The front end of a sewer camera's guard tube needs a bow that rides up over obstacles and pushes rags and roots aside. The tube is 102 mm across and enters the bow's rear by 12 mm; a 28 mm hole in its underside ends 14 mm behind its front edge. M3 screws go in 6 mm from the bow's rear edge, level with the tube's axis on both sides and 45° below that on both sides. The bow turns with the tube, but points its keel down while driving. Water must run out of it. It has to be light, since it hangs at the far end of a raised arm, and it may take a 490 N landing on the tip. We need 40 a year.

A bow that deflects in every direction is curved both ways, and 40 a year don't pay for a mould. Printed PA12 gives the shape directly, is light and tough, and doesn't mind sewage.

The keel rises from 54 mm below the tube's axis to 45 mm above it over the front 107 mm, while the width shrinks from 108 mm to 6. Whatever it meets is led down and to the sides.

Side walls are 2.5 mm thick at the rear and about 3.5 mm near the front. The keel thickens toward the front, and the last 11 mm are solid, because that is where a landing hits.

At the rear a collar 114 mm across takes the tube in a 102.5 mm bore. It reaches round little more than the lower half, where all four screws are; the top is open. Flats under the screw heads are sunk into the collar. Two 20 mm holes low in the sides let water out. They end 17 mm above the lowest point; what lies below them runs back into the tube and out of the hole in its underside, all but the last 2 mm.

The landing sets the collar's thickness, and makes the screws M5 where the brief has M3. 490 N upward on the tip, 115 mm ahead of them, puts 490 x 115 / (2 x 37.5) = 750 N on each. An M3 screw in the 3.25 mm that a 110 mm collar leaves under its head would press with 77 MPa, and printed PA12 bears about 48. An M5 screw in 5.25 mm presses with 29 MPa. The 3.25 mm between each hole and the rear edge shear with 750 / (2 x 3.25 x 5.25) = 22 MPa, and bear about 28. The holes are 5.5 mm and the flats 10.5 mm across. The collar's front edge has a 3 mm chamfer, or it would stand out from the sides and keel as a step that catches rags.

The tube's designer is asked to open its four screw holes to 5.5 mm too, in the same places, and to change the screws to M5 x 16 with button heads and the lock nuts inside the tube to M5.

CAD program (CadQuery, mm):

```python
"""Scoop. Bow that lifts the head over steps and pushes rags aside."""

from math import cos, radians, sin
import cadquery as cq

GUARD_R = 51
SCOOP_WALL = 3
SCOOP_RIM = 57
SCOOP_SCREW = 6
SCOOP_ANGLES = (180, 225, 315, 360)
COLLAR_R, COLLAR_L = 57, 16
SCOOP_ROWS = [(14, 54, -54, 0), (38, 53, -46, 4), (68, 43, -30, 18), (96, 24, -8, 35), (113, 10, 19, 47), (121, 3, 45, 55)]  # ahead, half width, keel, widest line


def radial(radius, angle, z):
    """A place on a cylinder about z that looks outward."""
    c, s = cos(radians(angle)), sin(radians(angle))
    return cq.Workplane(cq.Plane(origin=(radius * c, radius * s, z), xDir=(0, 0, 1), normal=(c, s, 0)))


def scoop_section(ahead, half, keel, widest):
    bilge = [(half * cos(radians(a)), widest + (widest - keel) * sin(radians(a))) for a in range(180, 361, 15)]
    return (
        cq.Workplane("XY", origin=(0, 0, ahead))
        .moveTo(*bilge[0])
        .spline(bilge[1:], includeCurrent=True)
        .lineTo(half, SCOOP_RIM + 15)
        .lineTo(-half, SCOOP_RIM + 15)
        .close()
        .val()
    )


def scoop_loft(rows):
    return cq.Workplane(obj=cq.Solid.makeLoft([scoop_section(*row) for row in rows]))


inside = [(f - 1 - 0.5 * k, w - SCOOP_WALL + 0.5, keel + SCOOP_WALL - 0.5 + k, widest) for k, (f, w, keel, widest) in enumerate(SCOOP_ROWS[:-1])]

collar = cq.Workplane("XY").circle(COLLAR_R).extrude(COLLAR_L).faces(">Z").edges().chamfer(3)  # chamfered down to the bow, so that no rag catches
bore = cq.Workplane("XY", origin=(0, 0, -2)).circle(GUARD_R + 0.25).extrude(SCOOP_ROWS[0][0] - 0.5 + 2)

opening = (
    cq.Workplane("ZY", origin=(70, 0, 0))
    .polyline([(-5, 8), (20, 8), (40, SCOOP_RIM - 4), (80, SCOOP_RIM + 2), (130, SCOOP_RIM - 6), (130, 90), (-5, 90)])
    .close()
    .extrude(140)
)
for z, y, r in [(20, 8, 8), (40, SCOOP_RIM - 4, 14), (80, SCOOP_RIM + 2, 100)]:
    opening = opening.edges(cq.selectors.NearestToPointSelector((0, y, z))).fillet(r)

part = scoop_loft(SCOOP_ROWS).union(collar).cut(scoop_loft(inside)).cut(bore).cut(opening)

for a in (215, 325):
    part = part.copyWorkplane(radial(COLLAR_R, a, 31)).hole(20, 18)  # drains
for a in SCOOP_ANGLES:
    part = part.copyWorkplane(radial(COLLAR_R, a, SCOOP_SCREW)).cboreHole(5.5, 10.5, 0.5, 7)  # for M5 button heads

result = part
```
